Design the fixed contact on the cable side of a 12 kV, 630 A switch pole in SF6 (4,500 a year). Datum: the centre of the terminal's top face, x to the right, z up, seen from the front. An M12 bolt clamps the contact there, in a resin pocket 40.6 mm wide.

The rotor axis runs front to back at z = 142. Two copper blades, 32 mm wide and 5 mm apart at rest, grip the contact from both sides with up to 125 N. Their mid-plane is 31.2 mm behind the datum and their tips reach 108 mm from the axis. At rest on the contact they point 60° below horizontal, to the right. One arm arrives from the left for closing, another from the right for earthing, perhaps onto a live cable. Faults reach 20 kA for 3 s and 50 kA peak; the neighbouring pole, 210 mm away, then pulls sideways with about 2.4 N per mm of length.

The blades' plane stands 31 mm off the bolt, so the contact is an angle: a foot under the bolt and an upright tongue. I laser it from 6.35 mm copper, bend it once at 8 mm radius, and mill the tongue's edges to a 2 mm round so the blades ride on and the field stays low. Silver plating follows.

At 6.35 mm the tongue opens the blades by 1.35 mm, which loads their springs. The pad is 26 mm wide and starts 78 mm from the rotor axis, so 30 mm of blade overlaps it. On the right a horn reaches further out to meet the earthing arm first and spare the pad.

The tongue is 40 mm wide at its root, 2.5 A/mm². Its slanting neck narrows to about 32 mm, or 3.1 A/mm², which I accept over so short a length. At 50 kA peak, about 200 N at 40 mm puts 30 MPa in the bend.

The model, in OpenSCAD:

```openscad
// Lower contact.

$fn = 96;
eps = 0.01;

HEAVY = 6.35;
CLEAR_12 = 13;
PLAY = 0.06;
LOWER_Z = -142;
CONTACT_W = 40;
CONTACT_BEND = 20;
COPPER_R = 8;
THROW = 60;
BLADE_Y = CONTACT_BEND + COPPER_R + HEAVY / 2;
TONGUE_ROOT = COPPER_R + HEAVY;
// the rounded edge and its run-out before the bend
TONGUE_EDGE = 2;
EDGE_FROM = 18;
EDGE_PILOT = 1.5;
PAD = [[92, 13, 4], [78, 13, 8], [78, -13, 8]];
HORN = [92, 26.5, 5];

function unit(v) = v / norm(v);

// Points of a rounded corner, each with its outward normal.
function rounded(a, p, b, radius) =
    let (
        u = unit(p - a),
        v = unit(b - p),
        turn = atan2(cross(u, v), u * v),
        side = sign(turn),
        normal = [u.y, -u.x],
        start = atan2(normal.y, normal.x),
        centre = p - u * radius * tan(abs(turn) / 2) - side * radius * normal,
        steps = ceil(abs(turn) * $fn / 360)
    )
    [for (k = [0:steps])
        let (angle = start + turn * k / steps, out = [cos(angle), sin(angle)])
        [centre + side * radius * out, out]];

// A counterclockwise polygon; a third number rounds its corner.
// Sharp corners end the straight sides, so their normals point along x.
function outline(corners) =
    let (n = len(corners), flat = [for (c = corners) [c.x, c.y]])
    [for (i = [0:n - 1])
        each len(corners[i]) > 2
            ? rounded(flat[(i + n - 1) % n], flat[i], flat[(i + 1) % n], corners[i][2])
            : [[flat[i], [sign(flat[i].x), 0]]]];

function contact_foot() =
    let (half = CONTACT_W / 2)
    [[-half, CONTACT_BEND], [-half, -18, 10], [half, -18, 10], [half, CONTACT_BEND]];

// Corners of a contact's head in the plane of its tongue.
function head(axis, angle, corners) =
    [for (c = corners)
        [axis.x + c.x * cos(angle) - c.y * sin(angle),
         axis.y + c.x * sin(angle) + c.y * cos(angle),
         c[2]]];

// The neck joins the head close to the bend on the horn's side, and at the shoulder on the other.
function tongue(corners, shoulder) =
    let (half = CONTACT_W / 2)
    [[half, TONGUE_ROOT], [half, EDGE_FROM + 2.5, 2], each corners,
     [-half, shoulder, 9], [-half, TONGUE_ROOT]];

LOWER_TONGUE = tongue(head([0, -LOWER_Z], -THROW,
                           [[122, -10, 20], [110, HORN[1], 6], HORN, each PAD]), 30);

// A plate with rounded rims, drawn as rings from the bottom face to the top.
module rounded_plate(rim, thickness, edge) {
    n = len(rim);
    step = 360 / $fn;
    rings = concat(
        [for (a = [0:step:90]) [edge * (1 - sin(a)), edge * (1 - cos(a))]],
        [for (a = [90:step:180]) [edge * (1 - sin(a)), thickness - edge * (1 + cos(a))]]
    );
    last = len(rings) - 1;
    polyhedron(
        points = [for (ring = rings, p = rim)
            let (q = p[0] - ring[0] * p[1]) [q.x, q.y, ring[1]]],
        faces = concat(
            [[for (i = [0:n - 1]) i]],
            [[for (i = [n - 1:-1:0]) last * n + i]],
            [for (k = [0:last - 1], i = [0:n - 1])
                let (j = (i + 1) % n)
                [k * n + i, (k + 1) * n + i, (k + 1) * n + j, k * n + j]]
        ),
        convexity = 6
    );
}

// A quarter bend of sheet, reaching eps into the flats at both ends.
module elbow(centre, radius, thickness, width) {
    rotate([90, 0, 90])
        linear_extrude(width, center = true)
            translate(centre) {
                intersection() {
                    difference() {
                        circle(radius + thickness);
                        circle(radius);
                    }
                    translate([0, -50]) square(50);
                }
                translate([radius, -eps]) square([thickness, 2 * eps]);
                translate([-eps, -radius - thickness]) square([2 * eps, thickness]);
            }
}

// A spool that runs the rounded edge out into the square one.
module run_out() {
    rotate_extrude()
        difference() {
            translate([0, -HEAVY / 2])
                square([EDGE_PILOT + TONGUE_EDGE, 2 * HEAVY]);
            translate([EDGE_PILOT + HEAVY, HEAVY / 2])
                offset(r = TONGUE_EDGE) offset(delta = -TONGUE_EDGE)
                    square([2 * HEAVY + PLAY, HEAVY + PLAY], center = true);
        }
}

module leaf() {
    difference() {
        union() {
            rounded_plate(outline(LOWER_TONGUE), HEAVY, TONGUE_EDGE);
            translate([-CONTACT_W / 2, TONGUE_ROOT, 0])
                cube([CONTACT_W, EDGE_FROM - TONGUE_ROOT, HEAVY]);
        }
        for (side = [-1, 1])
            translate([side * (CONTACT_W / 2 + EDGE_PILOT), EDGE_FROM, 0])
                run_out();
    }
}

module foot() {
    linear_extrude(HEAVY)
        difference() {
            polygon([for (p = outline(contact_foot())) p[0]]);
            circle(d = CLEAR_12);
        }
}

union() {
    foot();
    elbow([CONTACT_BEND, TONGUE_ROOT], COPPER_R, HEAVY, CONTACT_W);
    translate([0, BLADE_Y + HEAVY / 2, 0])
        rotate([90, 0, 0])
            leaf();
}
```
